A tall cabinet has a wide door with a handle and, beside it, a narrow strip that must also open so that equipment can be taken out. This is the strip's door. It is opened only after the wide one.

- Opening: 365 mm wide, 2,455 mm high, seam to seam. Frame rails run behind its top and bottom edges, their faces 20 mm behind the outer face.
- Left edge: a weld-on hinge 1,500 mm long, at mid-height. Its flap lies 4 mm from the seam; its fixed leaf reaches 18 mm in from the seam, 18.15 mm behind the outer face.
- Right edge: the wide door, with an equal gap.
- A 250 N electric holding magnet keeps it shut while there is power or gas behind it, and otherwise lets go. It faces the back of the door near the top right corner, 14 to 38 mm from the seam.
- No tools needed to open it. Quantity 60 a year.

Nothing has to be fitted to this door. Once the wide door is open its free edge can be gripped by hand, so the face stays plain, without handle or latch.

The magnet calls for steel. The door is 1.5 mm DC01, laser cut, folded into a shallow tray and powder coated. Its face is 357 × 2,449 mm, with gaps of 4 mm at the sides and 3 mm at top and bottom.

A strip this long would flap as flat sheet. Side flanges 17 mm deep make it about forty times as stiff lengthwise: roughly 4,100 mm⁴ against 100. They are not deeper because the hinge's fixed leaf lies 18.15 mm behind the face. Even 18 mm is too deep: the 0.15 mm left would be filled by the powder on flange and leaf, about 0.08 mm each, before any error in folding, and the door would bind. At 17 mm, 1.15 mm is left. The end flanges are 20 mm deep and stop the door on the frame.

The magnet holds only the top corner, and the flanges do not hold the bottom one. Lifting it twists the door, and an open tray twists almost as easily as flat sheet: its torsion constant is about 440 mm⁴ against 400. Over the 2,380 mm below the magnet, a pull of 1 N at the bottom corner moves it by 357² × 2,380 / (80,000 × 440), or about 9 mm. So as drawn the seam can stand open at the bottom. The frame needs a magnetic catch of 60 N on its bottom rail, 14 to 38 mm from the seam like the magnet above; the door needs nothing more for it. How flush the seam then lies should be checked on the first door.

The model, in FreeCAD:

```python
"""Service narrow door."""

import math
import FreeCAD as App
import Part
from FreeCAD import Vector

SKIRT = 130  # floor to the underside of every cabinet
SKIN = 20  # face of the doors to face of the rails
SHEET = 1.5
PANEL_BEND = 3
DOOR_DEPTH = 17  # the hinge's fixed leaf lies 18.15 behind the face
DOOR_GAP = 4
ROW_GAP = 3
SERVICE_TOP = 2585
SERVICE_NARROW_WIDTH = 365


def folded(width, depth, length, t, r):
    """A sheet with its face on z = 0 and a flange folded down at each end of x; r is the inside radius."""
    x = width / 2
    bend_x, bend_z = x - r - t, -r - t

    def line(x1, z1, x2, z2):
        return Part.makeLine(Vector(x1, -length / 2, z1), Vector(x2, -length / 2, z2))

    def bend(side, radius):
        points = [
            Vector(side * (bend_x + radius * math.cos(a)), -length / 2, bend_z + radius * math.sin(a))
            for a in (0, math.pi / 4, math.pi / 2)
        ]
        return Part.Arc(*points).toShape()

    section = Part.Wire([
        line(x, -depth, x, bend_z),
        bend(1, r + t),
        line(bend_x, 0, -bend_x, 0),
        bend(-1, r + t),
        line(-x, bend_z, -x, -depth),
        line(-x, -depth, -x + t, -depth),
        line(-x + t, -depth, -x + t, bend_z),
        bend(-1, r),
        line(-bend_x, -t, bend_x, -t),
        bend(1, r),
        line(x - t, bend_z, x - t, -depth),
        line(x - t, -depth, x, -depth),
    ])
    return Part.Face(section).extrude(Vector(0, length, 0))


def tray(w, h, depth, side_depth, t=SHEET):
    """A panel with its face on z = 0 and four flanges folded toward -z."""
    corner = PANEL_BEND + t
    sides = folded(w, side_depth, h - 2 * corner, t, PANEL_BEND)
    ends = folded(h, depth, w - 2 * corner, t, PANEL_BEND)
    ends.rotate(Vector(0, 0, 0), Vector(0, 0, 1), 90)
    return sides.fuse(ends).removeSplitter()


def door(width, low, high):
    """Its upper and lower flanges stop it on the frame; those at its sides clear the hinge."""
    return tray(width - 2 * DOOR_GAP, high - low - 2 * ROW_GAP, SKIN, DOOR_DEPTH)


result = door(SERVICE_NARROW_WIDTH, SKIRT, SERVICE_TOP)
Part.show(result)
```
